Two of these hold the lower eye of each rear shock absorber on a rigid axle, which makes 800 a year for 200 vehicles. The axle is a steel tube of 40 mm diameter. From its axis, the eye's M10 bolt lies 42 mm forward and 50 mm up, parallel to the tube. The eye's ball is 20 mm wide and sits between the two pieces. The shock's spring seat, 42 mm across, begins 22 mm from the bolt. In a hard bump the shock pushes with 2 kN, shared by the pair, and road dirt reaches everything.

The bolt lies hypot(42, 50) = 65.3 mm from the tube's axis, so the piece is a straight lug of that reach, pointed at the eye when it is welded on. It is flat, so it is laser-cut from S235.

The foot is 48 mm wide with a half-round cut of 20.05 mm radius. It sits astride the tube, which sets its height and gives a weld round half the tube.

Each lug takes 1 kN. At 4 mm thick the bolt bears on it with 1,000 / (10 x 4) = 25 MPa. Thicker plate would only resist the bolt, which has to draw the two lugs onto the ball. The end is rounded to 13 mm, which stays clear of the spring seat. The hole is 10.2 mm, close to the bolt, so that the eye does not knock.

The part in FreeCAD (millimetres):

```python
"""Axle tab. Lower shock tab of the rear axle, about the axle's middle, pointing along y."""

import FreeCAD as App
import Part
from FreeCAD import Vector
from math import acos, atan2, cos, degrees, hypot, radians, sin

SIDES = (1, -1)  # right, left
PIVOT_HOLE = 10.2
TYRE_R = 210
AXLE_Z = TYRE_R
TAB_T = 4
TAB_R = 13
SHOCK_LOW = 260
REAR_SHOCK_Y = 42
AXLE_TUBE = 40


def polar(r, angle, centre=Vector(0, 0, 0)):
    return centre + Vector(r * cos(radians(angle)), r * sin(radians(angle)), 0)


def lug(base, tip, r):
    """A face that tapers from a straight foot, base wide on the x axis, to a round end about tip."""
    touch = [degrees(atan2(-tip.y, s * base / 2 - tip.x)) + s * degrees(acos(r / hypot(s * base / 2 - tip.x, tip.y))) for s in SIDES]
    right, left = [polar(r, angle, tip) for angle in touch]
    foot = Part.makePolygon([left, Vector(-base / 2, 0, 0), Vector(base / 2, 0, 0), right])
    end = Part.Arc(right, polar(r, degrees(atan2(tip.y, tip.x)), tip), left).toShape()
    return Part.Face(Part.Wire(foot.Edges + [end]))


eye = Vector(0, hypot(REAR_SHOCK_Y, SHOCK_LOW - AXLE_Z), 0)
part = lug(AXLE_TUBE + 8, eye, TAB_R).extrude(Vector(0, 0, TAB_T))
part = part.cut(Part.makeCylinder(AXLE_TUBE / 2 + 0.05, TAB_T))
part = part.cut(Part.makeCylinder(PIVOT_HOLE / 2, TAB_T, eye))

result = part
Part.show(result)
```
